A wheelchair's hand control stands ahead of the right armrest on a support that has to survive a door frame or a knee: 400 N sideways on its screen. Taking the rear of two M6 threads in the armrest's metal spine as the datum, the other thread is 44 mm ahead, and the screen is 204 mm ahead and 68 mm up. The support lies on the spine's outer face and leaves the armrest through an opening in its sloping front wall. The opening is 9 mm deep and reaches from 8 mm below the datum, where the wall stands 77 to 80 mm ahead, to 23 mm above it, where the wall stands 58 to 61 mm ahead; a 3 mm lead runs through it 19.5 mm up. At its front the support enters an 8.2 mm slot that ends 124.2 mm ahead, in a 3 mm steel foot plate that lies 3 to 6 mm up. We build 2,000 a year.

The knock comes from the side, so the support bends about its thin direction, and the opening allows no more than 9 mm there. I use 8 mm S355 plate, laser-cut, which can also be welded to the foot plate.

The bar is 22 mm deep where it leaves the armrest, from 6 mm below the datum to 16 above, which keeps it under the lead. Its narrowest part begins 71 mm ahead. There 400 N × 133 mm is 53 N m, or 227 MPa; with the twist from the screen's height it comes to about 255, below the steel's 355.

At the bolts the bar deepens to 32 mm, as the 6.6 mm holes take metal away and the moment is greatest. A knock from inside puts 400 N × 160 mm, or 64 N m, on the 25.4 mm left beside the front hole: 236 MPa, or about 260 with the twist, which is slightly more than at 71 mm and also below 355. A slope with a 10 mm radius joins the two depths. The front end stops 124 mm ahead and fills the foot's slot, so a weld on both sides can hold it.

CAD program (build123d, mm):

```python
"""Control stem. A flat bar, bolted to the right armrest's spine.

Drawn in the wheelchair's side view: x runs forward, y up, and z outboard from the spine's face. The datum, the spine's rear thread, is at (332, 319).
"""

import math
from build123d import *

PITCH = {3: 0.5, 4: 0.7, 5: 0.8, 6: 1.0, 8: 1.25, 10: 1.5}  # ISO metric coarse
STEM_X, STEM_Z, STEM_ROOT_Z, STEM_T = (320, 456), (313, 335), 303, 8
STEM_BOLTS = [(x, (STEM_ROOT_Z + STEM_Z[1]) / 2) for x in (332, 376)]


def circles_of(corners, inset=0.0, least=0.6):
    """The corner circles of an anticlockwise outline (x, y, radius) whose sides are moved in by inset; hollow corners get a negative radius."""
    points, out = [Vector(c[0], c[1]) for c in corners], []
    for k, corner in enumerate(corners):
        a, b = (points[k] - points[k - 1]).normalized(), (points[(k + 1) % len(points)] - points[k]).normalized()
        turn = math.copysign(1, a.cross(b).Z)
        radius = turn * max(corner[2] - turn * inset, least) if len(corner) > 2 else 0
        centre = points[k] + Vector(-a.Y - b.Y, a.X + b.X) * ((inset + radius) / (1 + a.dot(b)))
        out.append((centre.X, centre.Y, radius))
    return out


def belt(circles, z=0.0):
    """The wire that runs anticlockwise round circles (x, y, radius), and behind those with a negative radius."""
    normals = [math.atan2(b[1] - a[1], b[0] - a[0]) - math.acos((a[2] - b[2]) / math.dist(a[:2], b[:2])) for a, b in zip(circles, circles[1:] + circles[:1])]
    on = lambda c, t: Vector(c[0] + c[2] * math.cos(t), c[1] + c[2] * math.sin(t), z)
    edges = []
    for k, c in enumerate(circles):
        sweep = (normals[k] - normals[k - 1]) % math.tau - (math.tau if c[2] < 0 else 0)
        if c[2]:
            edges.append(Edge.make_three_point_arc(on(c, normals[k - 1]), on(c, normals[k - 1] + sweep / 2), on(c, normals[k])))
        edges.append(Edge.make_line(on(c, normals[k]), on(circles[(k + 1) % len(circles)], normals[k])))
    return Wire(edges)


class Round(list):
    """An outline given by its circles (x, y, radius) instead of its corners."""


def wire(corners, inset=0.0, z=0.0):
    return belt([(x, y, r - inset) for x, y, r in corners] if isinstance(corners, Round) else circles_of(corners, inset), z)


def outline(corners, inset=0.0):
    return Face(wire(corners, inset))


def rod(d, start, along, length):
    return Solid.make_cylinder(d / 2, length, Plane(start, z_dir=along))


def drill(bores):
    """Cuts holes in the part that is being built; threads are plain, and a blind one is drilled three pitches deeper."""
    for b in bores:
        start = Vector(b.at) - Vector(b.along) * 0.01
        add(rod(b.d, start, b.along, b.depth + 0.01), mode=Mode.SUBTRACT)
        if b.kind == "sink":
            add(Solid.make_cone(b.d + 0.01, 0, b.d + 0.01, Plane(start, z_dir=b.along)), mode=Mode.SUBTRACT)
        if b.kind == "tap" and b.blind:
            add(rod(b.d - PITCH[b.d], start, b.along, b.depth + 3 * PITCH[b.d]), mode=Mode.SUBTRACT)


def flat_part(corners, t, holes=(), bores=()):
    """A laser-cut plate with its cut holes (x, y, diameter) and those that are drilled afterwards."""
    with BuildPart() as plate:
        with BuildSketch():
            add(outline(corners))
            for x, y, d in holes:
                with Locations((x, y)):
                    Circle(d / 2, mode=Mode.SUBTRACT)
        extrude(amount=t)
        drill(bores)
    return plate.part


(rear, front), (low, top) = STEM_X, STEM_Z

result = flat_part([(rear, STEM_ROOT_Z, 4), (384, STEM_ROOT_Z, 10), (400, low, 10), (front, low, 4), (front, top, 4), (rear, top, 4)], STEM_T, [(*at, 6.6) for at in STEM_BOLTS])
```
